We need the member that ties the front and rear posts together on each side of a welded steel cradle under a vehicle's fuel cell engine. The posts are 40 mm wide across the vehicle and stand 528 mm apart, face to face. Their outer faces must stay flush with yours, because a mounting foot lies across the joint at the front.

Halfway along, 264 mm from either post, a cross rail 40 mm wide and 30 mm high butts against your inner face, level with your underside. It carries the deck. Take the whole 60 kg of deck units on that rail in a 5 g bump: 1.5 kN on each side member, at mid-span. Everything is welded, then coated together, and sees road spray. We build 300 cradles a year, with two of these in each.

The part is a straight beam with a load in the middle, so a length of hollow section does the job: S355, 40 × 40 mm with a 3 mm wall, sawn square to 528 mm. The 40 mm width matches the posts, which makes both side faces flush and gives the foot a flat seat. The 40 mm height reaches 10 mm above the 30 mm cross rail, which leaves room for a weld along its top edge.

Treated as simply supported, the beam sees 1,500 × 528 / 4 = 198 N·m. With its rounded corners the section modulus is about 4,660 mm³, so the stress is 42 MPa against a yield of 355. Stiffness and easy welding therefore matter more than strength, and the 3 mm wall suits both. There are no holes: the posts close the ends, and the coating goes on after welding.

The model, in OpenSCAD:

```openscad
// Side rail, drawn standing on one sawn end: its length runs up Z here, and lies along the vehicle in the cradle.

$fn = 96;

FRAME_LENGTH = 680;
CROSS_PLATE = 6;
POST_W = 40;
POST_D = 70;
TUBE_WALL = 3;
MOUNT_Y = [CROSS_PLATE + POST_D / 2, FRAME_LENGTH - CROSS_PLATE - POST_D / 2];
SIDE_RAIL_L = MOUNT_Y[1] - MOUNT_Y[0] - POST_D;
w = POST_W;
h = POST_W;
length = SIDE_RAIL_L;

module rounded_rect(w, h, r) {
    offset(r = r)
        square([w - 2 * r, h - 2 * r], center = true);
}

module tube() {
    linear_extrude(height = length)
        difference() {
            rounded_rect(w, h, 2 * TUBE_WALL);
            rounded_rect(w - 2 * TUBE_WALL, h - 2 * TUBE_WALL, TUBE_WALL);
        }
}

tube();
```
